Staff drive an automatic truck by hand with a wired pendant of 620 g. When not in use it hangs on a steel post, in this holder.

Requirements, measured from the post's face and the level where the pendant's body rests:
- The pendant has a tongue 45 mm wide and 6 mm thick. It reaches 22 mm below the rest, measured along its own slope.
- The tongue leans 25° from upright, outward towards the top, so that the pendant clears a stop button above. Its middle lies 19 mm from the post at the rest.
- A finger guard, 24 mm wide, hangs down from the pendant, between 7.5 and 12.5 mm from the post.
- The post is 60 mm wide and has two M4 threads on its centre line, 9 and 27 mm below the rest.
- It must go in one-handed, without looking.
- 150 holders a year, used indoors.

A leaning blind slot in a small block is awkward to mill, and 150 a year do not pay for a mould. So the holder is printed in PETG, standing on end, which leaves the slot without supports.

The block is 56 × 36 × 28 mm. Its slot is 45.8 × 6.6 mm and 24 mm deep along the slope. The tongue has 2 mm to spare at the bottom, so the pendant's body rests on the top face. Over the first 8 mm the mouth widens by 3 mm all round, to guide the tongue in.

A channel 28 mm wide runs down the front and leaves a 4 mm back wall. The finger guard hangs in it with 2 mm at each side. It also gives a straight way to the two M4 screws, whose low heads stay behind the guard.

The part in build123d (millimetres):

```python
"""Pendant holder. Lies on z = 0, the post's face, with y up; the pendant rests at y = 18, and its tongue slides into the slot."""

import math
from build123d import *

HOLDER = (56, 36, 28)
HOLDER_SCREWS = (-9, 9)
SLOT_OUT, SLOT_LEAN, PENDANT_TONGUE = 19, 25, (45, 44, 6)  # it leans, so that the pendant passes the stop button
SLOT_PLAY, SLOT_FLARE, SLOT_MOUTH = (0.8, 4, 0.6), 3, 8
CLEAR = {3: 3.4, 4: 4.5, 5: 5.5, 6: 6.6, 8: 9, 10: 11, 12: 13.5, 16: 17.5}
CUT = Mode.SUBTRACT


def cos(a):
    return math.cos(math.radians(a))


def tan(a):
    return math.tan(math.radians(a))


def outline(points):
    """A face through (x, y) or (x, y, corner radius)."""
    area = sum(a[0] * b[1] - b[0] * a[1] for a, b in zip(points, [*points[1:], points[0]]))
    with BuildSketch() as face:
        Polygon(*[p[:2] for p in (points if area > 0 else points[::-1])], align=None)
        for x, y, r in (p for p in points if len(p) == 3):
            fillet(face.vertices().sort_by_distance((x, y, 0))[0], r)
    return face.sketch


def block(x, y, z, mode=Mode.ADD, r=0):
    """A box between the limits, with upright edges of radius r."""
    corners = [(x[0], y[0]), (x[1], y[0]), (x[1], y[1]), (x[0], y[1])]
    extrude(Pos(0, 0, z[0]) * outline([(*c, r) if r else c for c in corners]), z[1] - z[0], dir=(0, 0, 1), mode=mode)


def rods(d, points, low, high, mode=Mode.ADD):
    add([Solid.make_cylinder(d / 2, high - low, Plane((x, y, low))) for x, y in points], mode=mode)


wide, high, deep = HOLDER
slot = [size + play for size, play in zip(PENDANT_TONGUE, SLOT_PLAY)]
with BuildPart() as holder:
    block((-wide / 2, wide / 2), (-high / 2, high / 2), (0, deep), r=3)
    with Locations(Pos(0, high / 2, SLOT_OUT) * Rot(SLOT_LEAN, 0, 0)):
        Box(*slot, mode=CUT)
    for down, flare in ((0, SLOT_FLARE), (SLOT_MOUTH, 0)):  # a flared mouth
        with BuildSketch(Plane((0, high / 2 - down, SLOT_OUT - down * tan(SLOT_LEAN)), x_dir=(1, 0, 0), z_dir=(0, 1, 0))):
            Rectangle(slot[0] + 2 * flare, slot[2] / cos(SLOT_LEAN) + 2 * flare)
    loft(ruled=True, mode=CUT)
    block((-14, 14), (-high / 2, high / 2), (4, deep), CUT)
    rods(CLEAR[4], [(0, y) for y in HOLDER_SCREWS], 0, 4, CUT)

result = holder.part
```
